- Forefinger key in the far wall of a handheld toy remote, one each side, 400,000 a year.
- Datum: outer face of the wall at the seam, depth measured inward. The wall is 1 mm thick and leans inward by just under 0.2 mm over the height of the opening.
- Opening: 7.8 mm high and 22.7 mm wide at the seam, narrowing to 22.4 mm. It is open at the seam until the lower case closes it.
- A switch stands behind the middle, its plunger 4.5 mm deep. It takes 1.6 N over 0.25 mm and springs back.
- The finger finds the key by feel and slides onto it from either end.
- No screws, and no fitting beyond laying it in.

The finger needs something to feel, so the key stands 2.6 mm proud. Its front narrows from 22 to 17 mm, so that both ends slope and a sliding finger rides up on it.

A flange behind the wall is 25 mm long and overlaps it by at least 1.1 mm at each end. It sits 0.3 mm behind the wall at the seam and, because the wall leans, only about 0.1 mm behind it at the top of the key, so as drawn it doesn't preload the switch. The flange is no higher than the key, 7.5 mm, so the key simply lies in the open notch until the other half of the case shuts it in.

A blade 1.4 mm thick and nearly as high as the key runs back to the plunger. It meets the plunger even if the switch sits a little high or low. The rest is hollow. Front, flange and blade all draw along the pressing direction, so this is a plain two-part mould in ABS.

CAD program (CadQuery, mm):

```python
"""Trigger. z = 0 is the outside of the case's wall at the seam; z points outward, so depths into the case are negative."""

from math import radians, tan
import cadquery as cq

WALL = 1.2
PIN_DRAFT = 0.6
KEY_LIFT = 0.3  # free play over each key's flange, so that no key is held down
REMOTE_WALL = 1.0
TRIGGER = (22, 7.5)
TRIGGER_PROUD = 2.6


def outline(width, length, z=0, r=0):
    """A rectangle with rounded corners, at height z."""
    sketch = cq.Sketch().rect(width, length)
    if r:
        sketch = sketch.vertices().fillet(r).reset()
    return sketch.moved(cq.Location(cq.Vector(0, 0, z)))


def lean(height, draft):
    return abs(height) * tan(radians(draft))


TRIGGER_STEM = 4.5

back = -REMOTE_WALL - KEY_LIFT
width, length = TRIGGER

key = (
    cq.Workplane("XY")
    .placeSketch(
        outline(width, length, back, r=1),
        outline(width - 0.1, length - 0.1, 0.6, r=1),
        outline(width - 5, length - 1, TRIGGER_PROUD, r=1),
    )
    .loft(ruled=True)
)
flange = (
    cq.Workplane("XY", origin=(0, 0, back - WALL))
    .placeSketch(outline(width + 3, length, r=1))
    .extrude(WALL)
)
hollow = (
    cq.Workplane("XY")
    .placeSketch(
        outline(width - 2.2, length - 2.2, back - WALL, r=0.5),
        outline(width - 2.4, length - 2.4, 0.1, r=0.5),
        outline(width - 6, length - 3, TRIGGER_PROUD - WALL, r=0.5),
    )
    .loft(ruled=True)
)

# The stem narrows toward its free end by the draft.
narrowing = 2 * lean(TRIGGER_PROUD - WALL + TRIGGER_STEM, PIN_DRAFT)
stem = (
    cq.Workplane("XY")
    .placeSketch(
        outline(1.4 - narrowing, length - 1.4 - narrowing, -TRIGGER_STEM),
        outline(1.4, length - 1.4, TRIGGER_PROUD - WALL),
    )
    .loft(ruled=True)
)

result = key.union(flange).cut(hollow).union(stem)
```
